Deck that carries both motors of a small walking toy between its side plates. Datum: crank axis and middle plane; x forward, z up.

- Side plates: inner faces 70.4 mm apart. On each, a rim standing 1.5 mm inward from that face makes a pocket 24.7 mm wide from z 7.9 to 12.1, with a half-round of radius 5.1 below it about x −22.65, z 8, and a 2.8 mm hole there, through a 1.6 mm wall, for a 2.6 × 9.5 mm tapping screw.
- Motors: shaft down at x −22.65, 16.7 mm either side of the middle, cans standing at z 7.5. Can 20.1 mm across, 15.1 over flats; boss 6.1 mm; flats turned 30° clockwise, seen from above, from lying fore and aft.
- Motor sleeves: 26.4 mm flange resting at z 12; two hooks each, beside the motor's flats, 4.6 mm wide, 23.6 mm across, catching 1.9 mm lower.
- Worm wheels: 13 mm across, on a loose 2 mm cross shaft at x −14.15, z 0; inner ends 14.7 mm from the middle.
- Load: 50 N downward from a hand.
- 20,000 a year.

The base has to hold each motor and its wheel shaft at the right distance, so I put both in one polycarbonate moulding. A 1.6 mm deck carries two flat-sided wells, 4.5 mm deep, which stop the cans from turning. The wheels reach up to z 6.5, into the well floors, so each floor has an opening for its wheel.

Two lugs, 2 mm thick, hang beside the wheels' inner ends. Their 2.06 mm holes let the shaft slip through by hand. These holes and the screw pilots in the end bosses run crosswise, so the mould needs two side cores. Slots in the deck take the sleeves' hooks.

All 50 N midway between simply resting ends makes 50 × 70.4 / 4 = 880 N mm. A rib between the wells, with deck and edges, has a modulus of about 17 mm³, which gives some 50 MPa. That is close to yield. The pockets clamp the ends and help, but this needs a load test.

CAD program (CadQuery, mm):

```python
"""Motor base."""

import cadquery as cq

DRAFT, FINE_DRAFT = 1, 0.6
PLAY, RUNNING = 0.2, 0.15  # across a pivot and between layers; of steel in plastic
PLATE_LEVEL = 36
WEB = 1.6
PLATE_IN = PLATE_LEVEL - WEB / 2
RIM = 1.5
SNUG = 0.06
FRAME_PILOT = 2.1
PILOT_L = 8.5
MODULE = 0.5
SHIFT = 0.3
WHEEL_TEETH, PINION_TEETH, GEAR_TEETH = 24, 12, 44
WORM_D = 5
FACE_W = 3
WHEEL_X = -MODULE * ((PINION_TEETH + GEAR_TEETH) / 2 + SHIFT)
MOTOR_X, MOTOR_Y = WHEEL_X - (MODULE * WHEEL_TEETH + WORM_D) / 2, 16.7
WHEEL_HUB_L = 0.5
WHEEL_IN = MOTOR_Y - FACE_W / 2 - WHEEL_HUB_L
GEAR_SHAFT_D = 2
LUG_T = 2
LUG_HOLE = GEAR_SHAFT_D + SNUG  # the gear shaft slips through by hand, and the plates keep it in
MOTOR_D = 20.1
MOTOR_FLATS = 15.1
MOTOR_BOSS_D = 6.1
MOTOR_Z, MOTOR_TURN = 7.5, -30
BASE_W, BASE_TOP, BASE_SCREW_Z, BASE_END_R, BASE_BOSS_D, BASE_BOSS_L = 24.5, 12, 8, 5, 5.6, 9.1
DECK_Z = BASE_TOP - WEB
SLEEVE_D = 23.6
SLEEVE_BORE = 20.9
FLANGE_D = 26.4
HOOK_W = 4.6
HOOK_BARB = 0.6
SIDES = -1, 1


def oblong(w, h, at=(0, 0)):
    return cq.Sketch().push([at]).rect(w, h)


def flatted(d, flats):
    return cq.Sketch().circle(d / 2).rect(d + 1, flats, mode="i").clean()


def raised(outline, start, end, draft=0):
    """Extrudes the outline from z = start to z = end; with draft it narrows on the way."""
    solid = cq.Workplane("XY").placeSketch(outline).extrude(abs(end - start), taper=draft)
    if end < start:
        solid = solid.mirror("XY")
    return solid.translate((0, 0, start))


def motor_place(side):
    return cq.Location(cq.Vector(MOTOR_X, side * MOTOR_Y, 0), cq.Vector(0, 0, 1), MOTOR_TURN)


def motor_well(more=0):
    return flatted(MOTOR_D + 0.4 + 2 * more, MOTOR_FLATS + 0.4 + 2 * more)


floor_under, lowest = MOTOR_Z - WEB, BASE_SCREW_Z - BASE_END_R - 1

# The section at each end of the motor base
base_end = (
    cq.Workplane("XZ", origin=(MOTOR_X, 0, 0))
    .moveTo(-BASE_W / 2, BASE_TOP)
    .lineTo(-BASE_W / 2, BASE_SCREW_Z)
    .lineTo(-BASE_END_R, BASE_SCREW_Z)
    .threePointArc((0, BASE_SCREW_Z - BASE_END_R), (BASE_END_R, BASE_SCREW_Z))
    .lineTo(BASE_W / 2, BASE_SCREW_Z)
    .lineTo(BASE_W / 2, BASE_TOP)
    .close()
    .extrude(PLATE_LEVEL, both=True)
)
skirt = (
    raised(oblong(BASE_W, 2 * PLATE_IN, (MOTOR_X, 0)), DECK_Z, lowest, DRAFT)
    .cut(raised(oblong(BASE_W - 2 * RIM, 2 * (PLATE_IN - WEB), (MOTOR_X, 0)), lowest, DECK_Z, DRAFT))
    .intersect(base_end)
)

boss_section = (
    cq.Workplane("XZ", origin=(MOTOR_X, 0, 0))
    .center(0, (BASE_SCREW_Z + BASE_TOP) / 2)
    .slot2D(BASE_TOP - BASE_SCREW_Z + BASE_BOSS_D, BASE_BOSS_D, 90)
    .extrude(PLATE_LEVEL, both=True)
)

deck = (
    cq.Sketch()
    .push([(MOTOR_X, 0)])
    .rect(BASE_W, 2 * PLATE_IN)
    .reset()
    .push([(MOTOR_X, side * MOTOR_Y) for side in SIDES])
    .circle(FLANGE_D / 2)
    .reset()
    .clean()
)
base = raised(deck, DECK_Z, BASE_TOP).union(skirt)
for side in SIDES:
    boss = raised(
        oblong(2 * BASE_BOSS_D, BASE_BOSS_L - 1, (MOTOR_X, side * (PLATE_IN - (BASE_BOSS_L + 1) / 2))),
        DECK_Z, lowest, DRAFT,
    )
    base = base.union(boss.intersect(boss_section))
base = base.union(raised(oblong(1.2, 2 * MOTOR_Y, (MOTOR_X, 0)), DECK_Z, floor_under, DRAFT))  # rib between the wells
for side in SIDES:
    base = base.union(raised(motor_well(1.4).moved(motor_place(side)), DECK_Z, floor_under, DRAFT))
    # lug that holds the gear shaft against the worm
    lug = oblong(6, LUG_T, (WHEEL_X, side * (WHEEL_IN - PLAY - LUG_T / 2)))
    base = base.union(raised(lug, DECK_Z, -3, FINE_DRAFT))
    pilot = (
        cq.Workplane("XZ", origin=(MOTOR_X, side * PLATE_IN, BASE_SCREW_Z))
        .circle(FRAME_PILOT / 2)
        .extrude(side * PILOT_L)
    )
    base = base.cut(pilot)
base = base.cut(
    cq.Workplane("XZ", origin=(WHEEL_X, 0, 0)).circle(LUG_HOLE / 2).extrude(WHEEL_IN, both=True)
)

hook_slots = (
    cq.Sketch()
    .circle(SLEEVE_D / 2 + 0.05)
    .circle(SLEEVE_BORE / 2 - HOOK_BARB - 0.3, mode="s")
    .rect(HOOK_W + 0.4, 2 * SLEEVE_D, mode="i")
)
motor_boss = cq.Sketch().circle((MOTOR_BOSS_D + RUNNING) / 2)
for side in SIDES:
    place = motor_place(side)
    way_in = oblong(9, 16, (WHEEL_X + 0.4, side * (WHEEL_IN + 8)))  # the worm wheel's way in
    base = (
        base.cut(raised(motor_well().moved(place), BASE_TOP, MOTOR_Z, DRAFT))
        .cut(raised(motor_boss.moved(place), MOTOR_Z, floor_under))
        .cut(raised(way_in, MOTOR_Z, floor_under))
        .cut(raised(hook_slots.moved(place), BASE_TOP, DECK_Z))
    )

result = base
```
